This is the piece that touches the patient: the end of a robot's massage head. It circles on the skin with a 2 mm radius, 90 times a minute, without turning, and presses with up to 50 N, plus 25 N sideways.

It sits on a steel stud. Datum: the stud's flat face, 19 mm in diameter; the stud is 20 mm thick, with a 0.5 mm chamfer round the face. From its centre rises a plain knob, 6.6 mm thick and 10.5 mm long, with a chamfered end. The tip must stay on in use, yet come off by hand for cleaning or replacement. The patient should feel neither the knob nor an edge.

It meets massage oil, sweat and disinfectant. We need 300 a year for new machines.

Skin contact, oil and disinfectant point to silicone, which is also soft enough to hide the steel behind it. It is pressed in a two-plate mould that parts at the foot, so no seam runs over the skin side. The wall narrows from 20 to 19 mm toward the end, which lets it leave the cavity.

The foot matches the 20 mm stud, whose flat face takes the pressure squarely. Over the full 19 mm end, 50 N means about 0.18 MPa. The end is rounded by 5 mm, so no edge is felt as it circles.

The blind hole narrows from 6 to 5.8 mm. Stretched over the 6.6 mm knob it widens by 10 to 14 %, which holds the tip by friction and still lets fingers pull it off. It is 11 mm deep, 0.5 more than the knob, so the foot seats first. That leaves 6 mm of silicone between steel and skin.

The part in CadQuery (millimetres):

```python
"""Tip."""

import cadquery as cq

STEM_D = 20
TIP_H = 17

tip_profile = (
    cq.Sketch()
    .polygon(
        [
            (6 / 2, 0),
            (STEM_D / 2, 0),
            ((STEM_D - 1) / 2, TIP_H),
            (0, TIP_H),
            (0, 11),
            (5.8 / 2, 11),
            (6 / 2, 0),
        ]
    )
    .vertices(cq.selectors.NearestToPointSelector(((STEM_D - 1) / 2, TIP_H, 0)))
    .fillet(5)
    .reset()
)

result = cq.Workplane("XZ").placeSketch(tip_profile).revolve(360, (0, 0, 0), (0, 1, 0))
```
